We need the rotating core of a nut drive that works under water in a 0.35 T field. It turns around a fixed 8 mm lead screw and must not touch it. Count x along the screw from the driving shaft.

Two bearings, 12 x 18 x 4, each with a flange 19.5 x 0.8 at its outer end, carry it, with outer faces at x -17 and 28.8. Their inner rings are 13.8 mm across, and only these may be touched. Left of them comes the polymer nut: body 12 mm in diameter and 10 long, flange 20 x 3 with three M2 holes on an 8 mm radius. A mitre gear bored to 12 mm sits between the bearings, its set screw at x 16. On the right, an adjusting ring with an M12 x 1 thread, 6.5 long, takes out the end play.

The housing is bored to 21 mm outside the bearings and ends at x ±36. Thrust reaches 46 N and torque 0.2 N m. Yearly need: 40.

All but a flat and three small threads is round and on one axis, so the sleeve is turned, and these are milled and tapped afterwards. Titanium grade 2 is non-magnetic, does not corrode in water, and allows a thin wall.

The bore is 8.6 mm, 0.3 mm clear of the screw all round. The 12 mm journal then has a 1.7 mm wall, and 0.2 N m gives about 1 MPa of shear.

The head is 20 mm across to match the nut's flange, and turns in the 21 mm housing bore. A pocket 12 mm wide and 10.5 deep centres the nut, and three blind M2 threads hold it. Between head and bearing stands a collar, 13.6 mm across and 0.5 high, so that only the inner ring is pressed.

A flat 0.5 mm deep at x 16 takes the gear's set screw. The M12 x 1 thread at the right end takes the ring, and the sleeve stops at x 35.3, inside the housing.

CAD program (build123d, mm):

```python
"""Nut sleeve. Turns in the housing, clear of the lead screw. It takes the gear's set screw and the ring's thread, M12 x 1, and the polymer nut is screwed to its head. Here z is the x that is counted along the screw, from the same zero; the program's own x points to the flat."""

from build123d import *

UP = (0, 0, 1)
PITCH = {2: 0.4, 2.5: 0.45, 3: 0.5, 4: 0.7, 5: 0.8, 6: 1, 6.35: 1.27, 8: 1, 16: 1}
LEAD_IN = 0.4
JOURNAL_FLAT = 0.5
NUT_BEARING = (12, 18, 4)
NUT_FLANGE = (19.5, 0.8)
NUT_SEATS = (-16.2, 28)
X_NUT, X_NUT_FLANGE, X_NUT_HOLES, X_NUT_THREAD, SLEEVE_BORE, SLEEVE_FACE = (12, 10), (20, 3), 8, 3, 8.6, -30
NUT_COLLAR = (13.6, 0.5)
NUT_RING = (19, 6.5)
NUT_GEAR = dict(bore=12, hub=18, lock=16, phase=0.5)


def block(x, y, z, mode=Mode.ADD):
    with Locations((sum(x) / 2, sum(y) / 2, sum(z) / 2)):
        Box(abs(x[1] - x[0]), abs(y[1] - y[0]), abs(z[1] - z[0]), mode=mode)


def about(middle, size):
    return middle - size / 2, middle + size / 2


def into(points, way, sink=0):
    """A place at each point, sunk along way, whose -z points along way."""
    return [Plane(Vector(p) + Vector(way) * sink, z_dir=-Vector(way)).location for p in points]


def on_z(z, points):
    return [(x, y, z) for x, y in points]


HANGING = (Align.CENTER, Align.CENTER, Align.MAX)


def drilled(points, way, d, depth):
    with Locations(*into(points, way)):
        Cylinder(d / 2, depth, align=HANGING, mode=Mode.SUBTRACT)


def tapped(points, way, size, screw_depth):
    """A blind thread, with room for the tap under the screw's tip."""
    run_out = 1.6 * PITCH[size]
    drilled(points, way, size, screw_depth + run_out)
    drilled(points, way, size - PITCH[size], screw_depth + 2 * run_out)


def ring(bore, outside, z0, z1, mode=Mode.ADD):
    with BuildSketch(Plane.XY.offset(z0)) as face:
        Circle(outside / 2)
        if bore:
            Circle(bore / 2, mode=Mode.SUBTRACT)
    extrude(face.sketch, z1 - z0, mode=mode)


NUT_ENDS = (NUT_SEATS[0] - NUT_FLANGE[1], NUT_SEATS[1] + NUT_FLANGE[1])
SLEEVE_HEAD = NUT_ENDS[0] - NUT_COLLAR[1]
SLEEVE_END = NUT_ENDS[1] + NUT_RING[1]
X_NUT_SCREWS = [tuple(place.position)[:2] for place in PolarLocations(X_NUT_HOLES, 3)]

with BuildPart() as sleeve:
    ring(SLEEVE_BORE, X_NUT_FLANGE[0], SLEEVE_FACE, SLEEVE_HEAD)
    ring(SLEEVE_BORE, NUT_COLLAR[0], SLEEVE_HEAD, NUT_ENDS[0])
    ring(SLEEVE_BORE, NUT_BEARING[0], NUT_ENDS[0], SLEEVE_END)
    chamfer(sleeve.edges().group_by(Axis.Z)[-1].sort_by(SortBy.RADIUS)[-1], LEAD_IN)
    drilled([(0, 0, SLEEVE_FACE)], UP, X_NUT[0], X_NUT[1] + 0.5)
    tapped(on_z(SLEEVE_FACE, X_NUT_SCREWS), UP, 2, X_NUT_THREAD)
    block((NUT_BEARING[0] / 2 - JOURNAL_FLAT, NUT_BEARING[0]), about(0, NUT_BEARING[0]), about(NUT_GEAR["lock"], 5), Mode.SUBTRACT)

result = sleeve.part
```
